- A flat vacuum housing has 3 mm stainless walls. This part stiffens a wall between a cross rib and the flange bar at the housing's open end.
- Datum: housing centreline, on the wall's outer face. The cross rib and flange bar stand 68.4 mm apart, and both are 20 mm high.
- The part's place is about 55 mm to either side of the centreline.
- M8 threads come out through the back of the flange bar at 48 and 64 mm from the centreline, with their axes 7.5 mm above the wall. Taps must pass, so only the 8 mm between the holes is free.
- Load: atmosphere on 128 × 68 mm of wall, about 870 N, shared by two of these parts.
- Outside the vacuum; baked at up to 250 °C.
- 4,000 a year.

A flat bar on edge gives the most stiffness for its mass. At 5 × 20 mm its second moment is 5 × 20³ / 12 = 3,330 mm⁴, ten times that of the whole 142 mm width of 3 mm wall.

Its share of the load, 435 N spread over 68.4 mm, bends it with 3.7 Nm, or 11 MPa. Strength therefore doesn't set the thickness; the thread holes do. Five millimetres fits in the 8 mm between them and leaves the taps free.

The height matches the cross rib and flange bar, so the rib's top edge lies flush with both. It can be welded to the cross rib over its full depth. At the flange bar, beads low on its sides would run into the threads, which reach 11.5 mm above the wall. There it is welded only across the top edge and down the upper 6 mm of each side. It is 304, like the wall it is welded to, and is laser-cut from 5 mm sheet as a plain rectangle. No edge needs a fit, since the welds take up the gaps.

The model, in OpenSCAD:

```openscad
// Long rib. The origin is a corner, not the housing centreline: x runs from the cross rib to the flange bar,
// y from the wall's outer face outward, z through the thickness.

$fn = 96;

MOUTH_X = 233.5;
SEAT_Y = 11;
WALL = 3;
WALL_Y = SEAT_Y + WALL;
CROSS_X = 145.5;
CROSS_T = 8;
RIB_Y = 34;
RIB_T = 5;
PLATE_T = 12;
MOUTH_STOCK = 0.4;  // ground off walls, rails and flanges together, after welding
FLANGE_X = MOUTH_X + MOUTH_STOCK - PLATE_T;

cube([FLANGE_X - CROSS_X - CROSS_T, RIB_Y - WALL_Y, RIB_T]);
```
